- Owners haul a pool robot by its cable. This clamp must take that pull, up to 200 N, so that none reaches the plug underneath.
- Two pieces clamp one cable; they should come from one mould. 40,000 pieces a year.
- Datum: the cable's axis, at the top face of the plug's socket; z up along the cable, in mm.
- Cable: 11 in diameter, soft jacket.
- Plug: 23.7 across, flush with the socket at z 0. Above it a neck, 14 narrowing to 13, up to z 12. The clamp must also keep the plug down.
- Two posts, 8.5 across at their tops, which lie at z 0, at x ±24, for 4.2 screws driven from above.
- It all goes in through an opening that reaches x ±32, and y 17 on one side.
- Permanently under water.

The pull has to go from a soft jacket into two posts, past the plug. Two like halves close round the cable, each with one foot on a post. Turned by 180°, one half is the other, so one mould makes both.

- PBT-GF30 is stiff, creeps little, and keeps its size in water.
- Three ribs, at z 16, 21 and 26, bite 0.7 mm into the jacket. Slip at 200 N is to be tested.
- Each half has a screw hole on one side of the cable and a pilot for a 3.5 mm screw on the other, so two screws cross and pull the halves together.
- Below the ribs the bore widens to 14.6 mm and clears the plug's neck. The rim round it rests on the plug and holds it down.
- Each foot carries 100 N. Two gussets lead that from the post into the body.
- The clamp is 30 mm high. Its feet end at x 30 and its sides at y 15, so it passes the opening.

The part in build123d (millimetres):

```python
"""Cable clamp. One of two like halves. Their ribs bite into the cable's jacket and their feet hold the plug down, so that no pull reaches the plug."""

import math
from build123d import *

DRAFT = 0.6  # degrees, on every moulded wall
LEAN = math.tan(math.radians(DRAFT))
PILOT = {2.9: 2.3, 3.5: 2.8, 4.2: 3.35}  # holes for thread-forming screws
CLEAR = {2.9: 3.2, 3.5: 3.9, 4.2: 4.6, 4: 4.3}
CABLE_D = 11
CLAMP_EAR, CLAMP_T, CLAMP_H, CLAMP_SCREW, CLAMP_BITE = 24, 4, 30, (11, 21), 0.7


def contour(corners, grow=0.0):
    """A closed outline through corners (x, y) or (x, y, radius), moved outward by grow."""
    points = [Vector(c[0], c[1]) for c in corners]
    way = math.copysign(1, sum(points[k - 1].cross(p).Z for k, p in enumerate(points)))
    runs = []
    for k, corner in enumerate(corners):
        a, b = (points[k] - points[k - 1]).normalized(), (points[(k + 1) % len(points)] - points[k]).normalized()
        out = (Vector(a.Y, -a.X) + Vector(b.Y, -b.X)) * way
        tip = points[k] + out * (grow / (1 + a.dot(b)))
        if len(corner) == 2:
            runs.append([tip])
            continue
        turn = math.atan2(a.cross(b).Z, a.dot(b)) * way
        radius = max(corner[2] + grow * math.copysign(1, turn), 0.3)
        reach = radius * math.tan(abs(turn) / 2)
        runs.append([tip - a * reach, tip - out.normalized() * math.copysign(radius / math.cos(turn / 2) - radius, turn), tip + b * reach])
    edges = []
    for k, run in enumerate(runs):
        if len(run) == 3:
            edges.append(Edge.make_three_point_arc(*run))
        edges.append(Edge.make_line(run[-1], runs[(k + 1) % len(runs)][0]))
    return Wire(edges)


def rect(w, h, r=0, at=(0, 0)):
    return [(at[0] + i * w / 2, at[1] + j * h / 2, *([r] if r else [])) for i, j in ((1, -1), (1, 1), (-1, 1), (-1, -1))]


def span(x0, x1, y0, y1, r=0):
    return rect(abs(x1 - x0), abs(y1 - y0), r, ((x0 + x1) / 2, (y0 + y1) / 2))


def stepped(plane, corners, *levels):
    """An outline carried through levels (height above the plane, grow)."""
    return Solid.make_loft([plane.offset(h) * contour(corners, g) for h, g in levels], ruled=True)


def slab(plane, corners, h0, h1, grow=0.0):
    """An outline extruded square from height h0 to h1."""
    return Solid.extrude(Face(plane.offset(h0) * contour(corners, grow)), plane.z_dir * (h1 - h0))


def drafted(plane, corners, h0, h1, grow=0.0):
    """An outline extruded from h0, narrowing toward h1 by the draft."""
    return stepped(plane, corners, (h0, grow), (h1, grow - LEAN * abs(h1 - h0)))


def cone(plane, at, d0, h0, d1, h1):
    base = Plane(plane.from_local_coords((*at, h0)), plane.x_dir, plane.z_dir * math.copysign(1, h1 - h0))
    return Solid.make_cylinder(d0 / 2, abs(h1 - h0), base) if d0 == d1 else Solid.make_cone(d0 / 2, d1 / 2, abs(h1 - h0), base)


def rod(plane, at, d, h0, h1):
    return cone(plane, at, d, h0, d, h1)


def peg(plane, at, d, h0, h1):
    """A boss or a cored hole: d across at h0, narrowing toward h1 by the draft."""
    return cone(plane, at, d, h0, d - 2 * LEAN * abs(h1 - h0), h1)


def turned(profile):
    """A solid of revolution about z from corners (radius, z)."""
    return Solid.revolve(Face(Plane.XZ * contour(profile)), 360, Axis.Z)


TOP, SIDE, END = Plane.XY, Plane.XZ, Plane.YZ  # heights along +z, -y and +x
CUT = Mode.SUBTRACT

(y, z), r = CLAMP_SCREW, CABLE_D / 2
ribs = [corner for at in (z - 5, z, z + 5) for corner in ((r, at - 1.5), (r - CLAMP_BITE, at - 0.4), (r - CLAMP_BITE, at + 0.4), (r, at + 1.5))]
with BuildPart() as clamp:
    add([drafted(END, span(-15, 15, 0, CLAMP_H, 2), 0, CLAMP_T), turned([(0, 0), (10.4, 0), (10.4, 12.5), (r + 3, 15), (r + 3, CLAMP_H), (0, CLAMP_H)])])
    add(slab(TOP, [(0, -12), (CLAMP_EAR + 6, -7, 3), (CLAMP_EAR + 6, 7, 3), (0, 12)], 0, 5) & drafted(END, rect(30, 2 * CLAMP_T + 0.45), 0, CLAMP_EAR + 7))
    for way in (1, -1):
        add(slab(SIDE, [(2, 1), (CLAMP_EAR + 4, 1), (CLAMP_EAR + 4, CLAMP_T + 0.5), (2, 16)], -10, 10) & drafted(END, span(way * 4.6, way * 7.2, 0, 20), 2, CLAMP_EAR + 4))
    add(peg(END, (y, z), 7.6, 0, 13.5))
    add([peg(END, (y, z), PILOT[3.5], 0, 13.5), rod(END, (-y, z), CLEAR[3.5], 0, 14), peg(END, (-y, z), 7.4, 14, CLAMP_T)], mode=CUT)
    add(peg(TOP, (CLAMP_EAR, 0), CLEAR[4.2] + 0.4, 0, 5), mode=CUT)
    add([turned([(0, 0), (7.3, 0), (7.3, 12.3), (r, 13.5), *ribs, (r, CLAMP_H - 1), (r + 1, CLAMP_H), (0, CLAMP_H)]), slab(TOP, span(-20, 0, -20, 20), 0, CLAMP_H)], mode=CUT)

result = clamp.part
```
